- Covers the top of a bare two-board camera on a small indoor quadcopter that may hit gates at 2 m/s, and clamps the boards.
- Datum: middle of the upper board's top face; y to the rear, z up.
- M2 screws at (±12.5, ±15) come up through the boards, with 4 mm nuts, 1.6 high. The shortest ends at z 5.9.
- Processor with cooling plate: 14 x 14, centred at y -0.8, top at z 3.7; it needs open air.
- Fan for bench use: 25 mm square, centred on the datum, 2.8 mm holes on a 20 mm square.
- Lens holder: block 10 wide, y -17.5 to -14.5, top at z 1.9, to be held down and kept from tipping forward. Its ring, 9.4 across, runs forward at z -3.1. A pocket in the plate below holds its foot at the front and sides, and the boards back it.
- USB plug at the rear: x -7.9 to -0.1, top at z -1.9.
- Mass: a few grams at most. Yearly number: 5.

Four corner bosses stand on the upper board, and the nuts on the roof press through them, so the thin walls carry no clamping load. The roof's top is at z 3.6, which leaves the shortest screw 0.7 mm beyond its nut.

A 22 mm opening bares the cooling plate. Round it stand four 2.5 mm pegs, 4.2 mm high, for the fan. The hood at the front stands 12.6 mm from the centre, which gives a 25 mm fan 0.1 mm of room, as at the rear; at 12.0 mm it would foul the fan by 0.5 mm. The hollow under the hood begins at 13.8 mm, which leaves a wall of 1.2 mm between them.

Inside the nose, two 1 mm ribs bear on the lens block and reach 1.1 mm down in front of it, which holds it without screws. An arch in the lower edge clears the ring, and an 18 mm wide window at the rear clears the USB plug by 0.6 mm.

PA12 powder prints the 1 mm walls and 1.2 mm roof without a mould. The shell is open below, so the loose powder is brushed and blown out there after printing, whichever way up it lay.

The part in build123d (millimetres):

```python
"""Camera shell. z = 0 is the lower edge; x and y count from the middle of the four screws."""

import math
from build123d import *

CAMERA_Y, SCREWS_X, SCREWS_Y = -1, 25, 30
CAMERA_HOLE_D = 2.3
CARRIER_Z = 26.6
CARRIER_T = 2
CARRIER_BOSS_H = 1.5
GUIDE_PLAY = 0.1
JAW_T, JAW_AT, JAW_LIP_H = 1, 3.5, 1.1  # two ribs of the shell hold the lens holder down in its pocket
CAMERA_BOARD_T = 0.8
SPACER_L = 5
POWER_Z = CARRIER_Z + CARRIER_T + CARRIER_BOSS_H
POWER_TOP = POWER_Z + CAMERA_BOARD_T
PROCESSOR_Z = POWER_TOP + SPACER_L
PROCESSOR_TOP = PROCESSOR_Z + CAMERA_BOARD_T
HEADER_Y = -1.4
SHELL_Z, SHELL_H, SHELL_R, SHELL_WALL, SHELL_ROOF, SHELL_EDGE = 34, 6.3, 3.3, 1, 1.2, 0.9
DRAFT = 1  # the shell's walls, humps and pegs lean in
NOSE_W, NOSE_ROOT_W, NOSE_OUT, NOSE_R, NOSE_BLEND = 13, 17, 2.2, 1.5, 3
FAN_OPENING_D, PEG_SQUARE, PEG_D, PEG_H, PEG_ROOT_R = 22, 20, 2.5, 4.2, 0.6  # seat and pegs for a 25 mm fan
# The hood and the rear hump each stand 0.1 clear of the fan
HOOD_FACE, HOOD_ROWS = -12.6, [(0, 7.2, 16.6, 2.6), (0.4, 6.2, 14.8, 2), (1.2, 5.2, 13, 1.4), (3.2, 3.6, 9.8, 0.9)]
REAR_HUMP = (12.6, 4.6, 16, 1.6, 10, 3.5)
FRONT_HOLLOW, REAR_HOLLOW = (-13.8, 3.8, 13.4, 1.3, 8, 3.1), (13.8, 2.2, 13.4, 1, 10, 2)
CHEEK_X, CHEEK_L, CHEEK_H, CHEEK_TOP_W = 12.6, 21, 1.3, 1
VENTS, VENT_PITCH, VENT_W, VENT_DEPTH = 4, 4.7, 2.2, 2.1
FLANK_WINDOW_L, FLANK_WINDOW_H = 20.4, 2
REAR_WINDOW_W, REAR_WINDOW_H = 18, 1.4
LENS_Z = 33.6
HOLDER_BACK = -15.5
HOLDER_W = 10
HOLDER_BLOCK_L = 3
HOLDER_RING_D = 9.2
UP = (Align.CENTER, Align.CENTER, Align.MIN)
CAMERA_SCREWS = [(x * SCREWS_X / 2, y * SCREWS_Y / 2) for x, y in ((-1, -1), (1, -1), (-1, 1), (1, 1))]


def lean(height):
    """How far a face of that height leans in."""
    return height * math.tan(math.radians(DRAFT))


def shell_block(inset, height):
    """The shell's body with its nose; inset by the wall, it is the room inside."""
    front, radius = -SCREWS_Y / 2 - SHELL_R + inset, SHELL_R - inset
    with BuildPart() as block:
        for z in (0, height):
            with BuildSketch(Plane.XY.offset(z)) as plan:
                RectangleRounded(SCREWS_X + 2 * (radius - lean(z)), SCREWS_Y + 2 * (radius - lean(z)), radius - lean(z))
                root, tip, y = NOSE_ROOT_W / 2 - 0.4 * (inset + lean(z)), NOSE_W / 2 - 0.4 * (inset + lean(z)), front + lean(z)
                Polygon((-root, 0), (-root, y), (-tip, y - NOSE_OUT), (tip, y - NOSE_OUT), (root, y), (root, 0), align=None)
                fillet(plan.vertices().filter_by(lambda v: abs(abs(v.X) - root) < 0.01 and abs(v.Y - y) < 0.01), NOSE_BLEND + inset)
                fillet(plan.vertices().group_by(Axis.Y)[0], NOSE_R - inset)
        loft(ruled=True)
    return block.part


def hump(sizes, foot_z, edge=0):
    """A wedge before or behind the fan seat, upright toward the seat."""
    face, foot_l, foot_w, top_l, top_w, height = sizes
    with BuildPart() as wedge:
        for z, length, width in ((0, foot_l, foot_w), (height, top_l, top_w)):
            with BuildSketch(Plane.XY.offset(foot_z + z)), Locations((0, face + math.copysign(lean(z) + length / 2, face))):
                Rectangle(width, length)
        loft(ruled=True)
        if edge:
            fillet(wedge.faces().sort_by(Axis.Z)[-1].edges(), edge)
    return wedge.part


def lens_hood():
    with BuildPart() as hood:
        for z, length, width, radius in HOOD_ROWS:
            with BuildSketch(Plane.XY.offset(SHELL_H + z)), Locations((0, HOOD_FACE - lean(z))):
                RectangleRounded(width, length, radius, align=(Align.CENTER, Align.MAX))
        loft()
        fillet(hood.faces().sort_by(Axis.Z)[-1].edges(), 0.5)
        extrude(hood.faces().sort_by(Axis.Z)[0], SHELL_EDGE)
    return hood.part


def shell_windows():
    """Openings in the lower edge: both flanks, the lens, and the sockets at the rear."""
    with BuildPart() as windows:
        with BuildSketch(Plane.YZ) as flank, Locations((HEADER_Y, 0)):
            RectangleRounded(FLANK_WINDOW_L, 2 * FLANK_WINDOW_H, 1)
        extrude(flank.sketch, SCREWS_X, both=True)
        with BuildSketch(Plane.XZ) as arch, Locations((0, LENS_Z - SHELL_Z)):
            Circle(HOLDER_RING_D / 2 + 0.2)
        extrude(arch.sketch, SCREWS_Y)
        with BuildSketch(Plane.XZ) as rear:
            RectangleRounded(REAR_WINDOW_W, 2 * REAR_WINDOW_H, 0.6)
        extrude(rear.sketch, -SCREWS_Y)
    return windows.part


def shell_room():
    """The room inside the shell and its two humps."""
    with BuildPart() as room:
        add(shell_block(SHELL_WALL, SHELL_H - SHELL_ROOF))
        add([hump(sizes, SHELL_H - SHELL_ROOF) for sizes in (FRONT_HOLLOW, REAR_HOLLOW)])
    return room.part


def shell_jaws():
    """Two ribs that bear on the lens holder's block, and reach down in front of it."""
    top, back = LENS_Z + HOLDER_W / 2 - SHELL_Z, HOLDER_BACK - CAMERA_Y
    front, nose, roof = back - HOLDER_BLOCK_L - GUIDE_PLAY, -SCREWS_Y / 2 - SHELL_R - NOSE_OUT, SHELL_H + HOOD_ROWS[-1][0]
    with BuildPart() as jaws:
        with BuildSketch(Plane.XY.offset(top - JAW_LIP_H)), Locations((0, nose)), GridLocations(2 * JAW_AT, 0, 2, 1):
            Rectangle(JAW_T, back - nose, align=(Align.CENTER, Align.MIN))
        extrude(amount=roof)
        with BuildSketch(Plane.YZ) as notch:
            Polygon((front - 0.3, top - JAW_LIP_H), (0, top - JAW_LIP_H), (0, top), (front, top), (front, top - JAW_LIP_H + 0.4), align=None)
        extrude(notch.sketch, HOLDER_W, both=True, mode=Mode.SUBTRACT)
        add(shell_room(), mode=Mode.INTERSECT)
    return jaws.part


side, boss_z = SCREWS_X / 2 + SHELL_R, PROCESSOR_TOP - SHELL_Z
with BuildPart() as shell:
    add(shell_block(0, SHELL_H))
    fillet(shell.faces().sort_by(Axis.Z)[-1].edges(), SHELL_EDGE)
    add([lens_hood(), hump(REAR_HUMP, SHELL_H, 0.5)])
    # Cheeks beside the fan seat
    with BuildSketch(Plane.XZ) as cheeks:
        Polygon((CHEEK_X, SHELL_H - SHELL_EDGE), (side - 0.2, SHELL_H - SHELL_EDGE), (side - 0.3, SHELL_H - 0.3), (CHEEK_X + CHEEK_TOP_W, SHELL_H + CHEEK_H), (CHEEK_X + 0.1, SHELL_H + CHEEK_H), align=None)
        mirror(about=Plane.YZ)
    extrude(cheeks.sketch, CHEEK_L / 2, both=True)
    add(shell_room(), mode=Mode.SUBTRACT)
    add(shell_jaws())
    add(shell_windows(), mode=Mode.SUBTRACT)
    # Corner bosses press the boards onto the spacers
    with Locations((0, 0, boss_z)), Locations(CAMERA_SCREWS):
        Cylinder(SHELL_R - SHELL_WALL + 0.1, SHELL_H - SHELL_ROOF - boss_z, align=UP)
        Hole(CAMERA_HOLE_D / 2)
    with Locations((0, 0, SHELL_H)):
        with GridLocations(PEG_SQUARE, PEG_SQUARE, 2, 2):
            Cone(PEG_D / 2 + lean(PEG_H), PEG_D / 2, PEG_H, align=UP)
        CounterSinkHole(FAN_OPENING_D / 2, FAN_OPENING_D / 2 + 0.3, 2 * SHELL_WALL, 90)
    fillet(shell.edges().group_by(Axis.Z)[-1], 0.9)
    fillet(shell.edges().filter_by(GeomType.CIRCLE).filter_by(lambda e: e.is_closed and abs(e.radius - PEG_D / 2 - lean(PEG_H)) < 0.01), PEG_ROOT_R)
    with BuildSketch(Plane.XY.offset(SHELL_H - VENT_DEPTH)) as vents, GridLocations(2 * side, VENT_PITCH, 2, VENTS):
        RectangleRounded(2 * (side - CHEEK_X - CHEEK_TOP_W - 0.2), VENT_W, 0.5)
    extrude(vents.sketch, VENT_DEPTH + CHEEK_H, taper=-2 * DRAFT, mode=Mode.SUBTRACT)

result = shell.part
```
